- Keeps falling slurry off a bearing housing, and out of the openings in the carrying plate under it.
- Datum: top of that plate, and the axis. The plate has six 110 mm openings on a 330 mm circle.
- The disc lies on the housing, 110 mm across, at z = 78 mm. The housing has four M8 threads on a 90 mm circle.
- A standing stem, 50 mm across, passes through the middle. The disc turns round it at 18 rpm and may tilt by 2°; the tilt's centre is at z = 48.
- A slurry nozzle hangs at radius 303, over a trough whose inner wall is at radius 286.
- Someone may lean on the rim with 200 N.
- 40 a year.

The openings below reach out to radius 220, so a disc of 460 mm covers them with 10 mm to spare. It still ends well inside the trough, and what drips from the nozzle is not caught.

It overhangs the housing by 175 mm. Leaning on the rim gives 200 x 175 = 35 N m. Over a width of about 110 mm, 3 mm sheet would reach some 210 MPa, close to S235's yield; 10 mm plate stays near 19 MPa. It also stays flat without ribs or a folded edge, so it is only laser-cut, drilled and painted.

The middle hole is 56 mm, 3 mm clear of the stem all round. A 2° tilt moves the disc's top by about 1.4 mm there, so the two never touch. Four 9 mm holes take M8 screws.

CAD program (FreeCAD, mm):

```python
"""Cover disc. z = 0 is its underside, which lies 78 mm above the brief's datum."""

import FreeCAD as App
import Part
from FreeCAD import Vector

CLEARANCE = {3: 3.2, 4: 4.5, 5: 5.5, 6: 6.6, 8: 9, 10: 11, 12: 13.5, 16: 17.5}
DISC_D, DISC_T = 460, 10
DISC_SCREW_D, DISC_SCREW_PCD = 8, 90
STEM_D = 50

plate = Part.makeCylinder(DISC_D / 2, DISC_T)
bore = Part.makeCylinder((STEM_D + 6) / 2, DISC_T)

# Clearance holes
hole = Part.makeCylinder(CLEARANCE[DISC_SCREW_D] / 2, DISC_T, Vector(DISC_SCREW_PCD / 2, 0, 0))
holes = [hole.rotated(Vector(0, 0, 0), Vector(0, 0, 1), 45 + 90 * k) for k in range(4)]

result = plate.cut([bore] + holes)
Part.show(result)
```
